- Visible lower leg of a robot figure, slipped over a steel tube that carries everything. The shell bears only itself and a knock from a shoe.
- Datum: the tube's axis at the foot shell's level top face; heights upward, mm.
- Tube: Ø40, leaning 8° toward a line 40° behind inboard. M4 thread in its surface at height 140, on the side that it leans to.
- Foot's top: the shin covers about 27 inboard, 45 outboard, 37 ahead and 43 behind the axis. A Ø5 peg stands up 29 ahead.
- Knee shell: its lower face crosses the axis at height 268, rising 30° to the back. Outline there about 35, 59, 46 and 47. It has a hole for a Ø5 peg, 29 ahead.
- Two leads, Ø4 and Ø5, with plugs of 14 x 10, run about 30 behind the axis, one 7 outboard and one 3 inboard of it.
- Painted, wiped daily. 60 a year, and owners may change the form.

A free-form sleeve in small numbers, open to owners' changes, is printed in resin with a 2.5 mm wall and painted.

It must slide over a long tube yet not rattle. The bore therefore has 0.3 mm of play a side everywhere except at the screw's boss, which alone fits the tube's 40 mm. One M4 screw pulls that boss home. Its hole is drawn out by 2 mm along the tube, so the shin can settle on the foot before it is tightened.

A bulkhead closes each end, with a 2.7 mm collar round the tube; these keep the thin ends round and centred. A slot 22 x 11 behind the bore passes leads and plugs.

One screw can't stop the shells from turning against each other, so a hole in the lower face takes the foot's peg, with 0.15 mm of play, and a 5 mm peg on the upper face enters the knee.

The part in build123d (millimetres):

```python
"""Left shin. The robot faces -y, and its left is +x. The origin is on the floor under the figure's spine; the brief's datum lies at (171.4, -55.6, 332)."""

import functools
import math
from build123d import *

WALL = 2.5  # of the figure's shells
BOND = 0.15  # here the play a side round the foot's peg
CLEAR = {3: 3.4, 4: 4.5, 5: 5.5, 6: 6.6, 8: 9}  # clearance holes, ISO 273 medium
BOSS_D = 13  # round an M4 screw or insert
BOSS_FLOOR = 5  # under a sunk head
TOP_Z, TOP_T = 160, 10
TOP_TOP = TOP_Z + TOP_T
LEG_D, LEG_WALL, LEG_PLAY = 40, 2, 0.3  # the leg's shells slide on with this play a side
LEG_LEAN, LEG_TURN = 8, 40  # a leg leans so far, toward so many degrees behind inboard: that brings the tray's middle inside the wheelbase
LEG_IN, LEG_BACK = (math.tan(math.radians(LEG_LEAN)) * share(math.radians(LEG_TURN)) for share in (math.cos, math.sin))  # for each mm of height
LEG_SCREWS = {"foot": 122, "shin": 300, "knee": 474, "thigh": 580}  # along the tube, on the side that it leans to
LEG_SLOT = 2  # the shells' holes are longer by this
LEG_X = 188  # at the foot flange
PLATE_T = 8
LEG_Z = TOP_TOP + PLATE_T
HIP_Z = 955
LEG_RISE = HIP_Z - PLATE_T - LEG_Z
SET_BACK = LEG_RISE * LEG_BACK
LEAD_Y = 31  # the harness runs this far behind a leg tube's axis
BOX = 30
SHOULDER_PLATE_Z = 1229
ARM_LEAN = 18
FOREARM_BAR = (40, 20)
TRAY_Z = 984
BOTTOM_T = 1
FOREARM_Z = TRAY_Z + BOTTOM_T + FOREARM_BAR[0] / 2
ELBOW_Y = (SHOULDER_PLATE_Z - FOREARM_Z) * math.tan(math.radians(ARM_LEAN))  # where the axes of upper arm and forearm cross
FOOT = ((205, 139, 242, -151, 66, 2.6, 3.6), (240, 137, 239, -148, 65, 2.6, 3.6), (268, 135, 235, -139, 61, 2.6, 3.2), (292, 134, 231, -120, 56, 2.5, 2.8),
        (313, 136, 226, -88, 52, 2.4, 2.4), (327, 139, 222, -57, 47, 2.2, 2.2), (335, 142, 219, -40, 44, 2.2, 2.2))
LEG = tuple((*row, 2.2, 2.2) for row in (
    (320, 145, 217, -37, 43), (349, 143, 216, -36, 42), (390, 139, 214, -36, 44), (432, 132, 213, -38, 48), (474, 123, 213, -40, 56), (510, 116, 215, -42, 60),
    (549, 111, 213, -44, 57), (578, 110, 207, -45, 51), (603, 107, 201, -46, 47), (664, 95, 198, -50, 50), (700, 83, 198, -56, 56), (740, 71, 198, -62, 62),
    (780, 60, 197, -67, 68), (819, 50, 192, -70, 71), (859, 44, 182, -69, 71), (897, 41, 169, -66, 69), (943, 40, 146, -60, 64)))
ARM = ((-235, 176, 242, -31, 31, 3, 3), (-192, 174, 246, -33, 33, 3, 3), (-145, 170, 246, -36, 36, 2.7, 2.7), (-98, 167, 244, -39, 40, 2.4, 2.6),  # along the arm from the elbow
       (-49, 164, 243, -41, 60, 2.4, 2.6), (0, 165, 241, -42, 43, 2.5, 2.5), (40, 164, 238, -44, 39, 2.5, 2.6), (85, 161, 235, -47, 38, 2.6, 2.8),
       (125, 165, 232, -48, 38, 3, 3), (185, 166, 232, -42, 47, 3.2, 3.4))
SHOULDER_CAP = tuple((*row, 2.6, 2.6) for row in (
    (1162, 130, 227, -45, 45), (1185, 118, 241, -51, 51), (1200, 112, 246, -53, 53), (1214, 110, 248, -54, 54), (1228, 110, 246, -53, 53), (1242, 112, 239, -49, 49),
    (1253, 118, 226, -43, 43), (1261, 130, 204, -31, 31), (1265, 150, 178, -12, 12)))
KNEECAP = ((18, 106, 196, 576, 668, 2.6, 4), (40, 108, 193, 574, 663, 2.5, 4), (52, 113, 189, 578, 659, 2.4, 3.6), (59, 124, 178, 591, 651, 2.3, 2.8), (62, 148, 154, 618, 625, 2, 2))  # forward; x; z
HAND = ((90, 246, 316, 972, 1038, 3, 3), (130, 262, 316, 972, 1039, 3, 3), (200, 268, 314, 972, 1041, 3, 3), (261, 270, 312, 972, 1048, 3.2, 3.2), (296, 275, 309, 970, 1055, 4, 4),
        (317, 277, 307, 964, 1058, 5, 5), (371, 281, 304, 964, 1058, 6, 6), (419, 285, 301, 964, 1058, 7, 7))
THUMB = ((211, 288, 308, 1022, 1038, 2, 2), (246, 280, 311, 1030, 1058, 2.2, 2.2), (286, 280, 306, 1047, 1070, 2.4, 2.4), (319, 282, 302, 1053, 1072, 2.4, 2.4), (329, 287, 297, 1061, 1069, 2, 2))
PELVIS = ((823, 22, -18, 18, 2.2, 2.2), (826, 44, -38, 40, 2.2, 2.3), (836, 64, -58, 60, 2.2, 2.3), (856, 89, -76, 79, 2.1, 2.4), (883, 112, -87, 90, 2.1, 2.4),
          (913, 128, -89, 92, 2.1, 2.5), (943, 136, -87, 89, 2.2, 2.6), (972, 135, -84, 85, 2.3, 2.6), (1000, 126, -79, 79, 2.5, 2.6))
WAIST = ((990, 128, -80, 80, 2.4, 2.6), (1010, 114, -74, 73, 2.3, 2.5), (1038, 106, -72, 70, 2.2, 2.4), (1085, 106, -76, 71, 2.1, 2.4), (1096, 107, -78, 72, 2, 2.4),
         (1103, 118, -82, 76, 2, 2.4), (1119, 127, -87, 81, 1.95, 2.4), (1142, 140, -92, 85, 2, 2.4), (1162, 150, -95, 88, 2.05, 2.45))
BUST = ((1040, 111, -82, 77, 1.9, 2.4), (1090, 119, -87, 80, 1.9, 2.4), (1119, 132, -92, 85, 1.95, 2.4), (1142, 145, -97, 89, 2, 2.4), (1165, 156, -101, 93, 2.1, 2.5),
        (1200, 166, -106, 96, 2.3, 2.6), (1226, 170, -109, 95, 2.5, 2.6), (1234, 170, -108, 94, 2.55, 2.6), (1252, 169, -96, 88, 2.6, 2.6), (1266, 163, -83, 80, 2.5, 2.5),
        (1276, 144, -71, 72, 2.3, 2.3), (1284, 114, -62, 65, 2.1, 2.1), (1287, 76, -56, 58, 2, 2), (1292, 62, -52, 54, 2, 2), (1299, 58, -52, 53, 2, 2),
        (1307, 62, -57, 57, 2, 2), (1319, 79, -76, 72, 2, 2))
HELMET = tuple((*row, 2, 2) for row in (
    (1311, 66, -58, 58), (1320, 103, -91, 89), (1337, 135, -119, 117), (1367, 159, -138, 136), (1415, 167, -145, 144), (1465, 159, -136, 136), (1498, 138, -117, 118),
    (1528, 104, -88, 90), (1549, 61, -52, 53), (1559, 18, -16, 16)))
ANKLE_Z = 332
KNEE_SLOPE = 30
KNEE_LOW_Z = 600
LEG_TOP = LEG_Z + LEG_RISE
ANKLE_CUT = Plane.XY.offset(ANKLE_Z)
KNEE_LOW = Plane(Location((0, (KNEE_LOW_Z - LEG_TOP) * LEG_BACK, KNEE_LOW_Z), (KNEE_SLOPE, 0, 0)))
COLLAR_T, COLLAR_L, PEG_D, PEG_L, PEG_Y = 3, 14, 5, 5, -29
ELBOW_R, ARM_SPLAY = 52, 23
UP, DOWN = (Align.CENTER, Align.CENTER, Align.MIN), (Align.CENTER, Align.CENTER, Align.MAX)
LEG_TUBES = [Location((s * LEG_X, -SET_BACK, LEG_Z), (0, 0, turn)) * Rot(0, -LEG_LEAN, 0) for s, turn in ((1, -LEG_TURN), (-1, 180 + LEG_TURN))]  # each leans toward its own -x
LEG_AXIS = LEG_TUBES[0] * Rot(0, 0, LEG_TURN)  # up the left tube, with y to the back
LEG_HOLES = {name: Location((-LEG_D / 2, 0, along), (0, -90, 0)) for name, along in LEG_SCREWS.items()}  # on a tube; z points out, x along it


def eased(rows, count):
    """Rows at even steps, on curves that pass through the given ones and never overshoot them."""
    steps = [math.hypot(b[0] - a[0], max(abs(v - u) for u, v in zip(a[1:5], b[1:5]))) for a, b in zip(rows, rows[1:])]
    rates = [[(v - u) / h for u, v in zip(a, b)] for a, b, h in zip(rows, rows[1:], steps)]
    slopes = [rates[0], *([2 * p * q / (p + q) if p * q > 0 else 0 for p, q in zip(a, b)] for a, b in zip(rates, rates[1:])), rates[-1]]
    out = []
    for i in range(count):
        s, k = i * sum(steps) / (count - 1), 0
        while k < len(steps) - 1 and s > steps[k]:
            s, k = s - steps[k], k + 1
        t, h = s / steps[k], steps[k]
        out.append([(1 + 2 * t) * (1 - t) ** 2 * a + t * (1 - t) ** 2 * h * p + t * t * (3 - 2 * t) * b + t * t * (t - 1) * h * q
                    for a, b, p, q in zip(rows[k], rows[k + 1], slopes[k], slopes[k + 1])])
    return out


def ring(z, x0, x1, y0, y1, front, back, count=20):
    """Points round one row, from the back."""
    points = []
    for k in range(count):
        angle = 2 * math.pi * (k + 0.5) / count
        u, v = -math.sin(angle), math.cos(angle)
        full = back if v > 0 else front
        r = (abs(u) ** full + abs(v) ** full) ** (-1 / full)
        points.append(Vector((x0 + x1 + r * u * (x1 - x0)) / 2, (y0 + y1 + r * v * (y1 - y0)) / 2, z))
    return points


def forward(point):
    """Lays a skin's rows one ahead of the other."""
    return Vector(point.X, -point.Z, point.Y)


def raked(point):
    """Lays a skin's rows along the leg."""
    return point + Vector(0, min(point.Z - LEG_TOP, 0) * LEG_BACK, 0)


def bent(point):
    """Leans a straight arm back, bends it forward at the elbow, and splays the forearm."""
    lean, sweep = math.radians(ARM_LEAN), math.radians(90 + ARM_LEAN)
    share, up, ahead = min(max(-point.Z / (ELBOW_R * sweep), 0), 1), max(point.Z, 0), max(-point.Z - ELBOW_R * sweep, 0)
    angle, r = share * sweep - lean, ELBOW_R + point.Y
    y = ELBOW_Y - ELBOW_R * math.tan(sweep / 2) + r * math.cos(angle) - ahead - up * math.sin(lean)
    splay = (ELBOW_Y - y) * math.tan(math.radians(ARM_SPLAY)) * math.sin(share * math.pi / 2) ** 2
    return Vector(point.X + splay, y, FOREARM_Z + ELBOW_R - r * math.sin(angle) + up * math.cos(lean))


SECTIONS = {FOOT: (14, raked), LEG: (34, raked), ARM: (23, bent), SHOULDER_CAP: (16, None), KNEECAP: (12, lambda point: raked(forward(point))), HAND: (24, forward), THUMB: (12, forward),
            PELVIS: (20, raked), WAIST: (28, None), BUST: (56, None), HELMET: (24, None)}


@functools.cache
def skin(rows, inset=0):
    """A smooth solid lofted through rows; with an inset, the room that a wall of that thickness leaves in it."""
    count, lay = SECTIONS[rows]
    rows = [row if len(row) == 7 else (row[0], -row[1], *row[1:]) for row in rows]
    rings, sections = [[lay(p) if lay else p for p in ring(*row)] for row in eased(rows, count)], []
    for i, points in enumerate(rings):
        below, above = rings[max(i - 1, 0)], rings[min(i + 1, count - 1)]
        moved = [p - (points[(j + 1) % len(points)] - points[j - 1]).cross(above[j] - below[j]).normalized() * inset for j, p in enumerate(points)]
        if i in (0, count - 1):  # the ends stay flat
            axis = (points[5] - points[0]).cross(points[10] - points[0]).normalized()
            level = sum(p.dot(axis) for p in moved) / len(moved)
            moved = [p + axis * (level - p.dot(axis)) for p in moved]
        sections.append(Wire([Edge.make_spline(moved, periodic=True, parameters=list(range(len(moved) + 1)))]))
    return Solid.make_loft(sections)


LEAD_IN = 0.5
LEG_L = LEG_RISE / math.cos(math.radians(LEG_LEAN))


def on_leg(plane, y=0):
    """Where a line along the left leg tube, y behind it, meets a plane; z runs up the tube."""
    return Location(plane.intersect(Axis(LEG_AXIS * Pos(0, y, 0))), LEG_AXIS.orientation)


def leg_slot(name, d, start, end=LEG_D + BOX):
    """Round the screw of a piece of the leg, from start to end outside the tube, and drawn out along the tube."""
    with BuildPart() as slot:
        with BuildSketch(Plane(LEG_TUBES[0] * LEG_HOLES[name]).offset(start)):
            SlotCenterToCenter(LEG_SLOT, d)
        extrude(amount=end - start)
    return slot.part


def leg_room(name, rows, low=None, high=None):
    """The hollow of a piece of the leg: it leaves a boss for the screw, and at each cut a bulkhead with a collar for the tube."""
    with BuildPart() as room:
        add(skin(rows, WALL))
        for cut, way, keep in ((low, 1, Keep.TOP), (high, -1, Keep.BOTTOM)):
            if cut:
                split(bisect_by=cut.offset(way * WALL), keep=keep)
                slant = LEG_D / 2 * math.tan(math.radians(cut.z_dir.get_angle(Plane(LEG_AXIS).z_dir)))
                with Locations(on_leg(cut)):
                    Cylinder(LEG_D / 2 + COLLAR_T, 2 * (COLLAR_L + slant), mode=Mode.SUBTRACT)
        add(leg_slot(name, BOSS_D, -LEG_WALL), mode=Mode.SUBTRACT)
    return room.part


def leg_bore(name):
    """For the tube, on which only the screw's boss bears; behind it for the harness; and for the screw."""
    with BuildPart() as bore:
        with BuildSketch(Plane(LEG_AXIS)):
            Circle(LEG_D / 2 + LEG_PLAY)
            with Locations((5, LEAD_Y - 1)):
                SlotOverall(22, 11)
        extrude(amount=LEG_L + BOX)
        add(leg_slot(name, BOSS_D - 1, -LEG_WALL), mode=Mode.SUBTRACT)
        with Locations(LEG_AXIS):
            Cylinder(LEG_D / 2, LEG_L, align=UP)
        add([leg_slot(name, CLEAR[4], -LEG_WALL, BOSS_FLOOR), leg_slot(name, 8, BOSS_FLOOR)])
    return bore.part


def peg(cut, play=0):
    """Clocks a piece of the leg to the one above."""
    with BuildPart() as pin:
        with Locations(on_leg(cut, PEG_Y) * Pos(0, 0, PEG_L + 2 * play)):
            Cylinder(PEG_D / 2 + play, PEG_L + WALL - 0.5 + 4 * play, align=DOWN)
        if not play:
            chamfer(pin.edges().filter_by(GeomType.CIRCLE).sort_by(Axis.Z)[-1], LEAD_IN)
    return pin.part


@functools.cache
def make_left_shin():
    with BuildPart() as shin:
        add(skin(LEG))
        split(bisect_by=ANKLE_CUT)
        split(bisect_by=KNEE_LOW, keep=Keep.BOTTOM)
        add([leg_room("shin", LEG, ANKLE_CUT, KNEE_LOW), leg_bore("shin"), peg(ANKLE_CUT, BOND)], mode=Mode.SUBTRACT)
        add(peg(KNEE_LOW))
    return shin.part


result = make_left_shin()
```
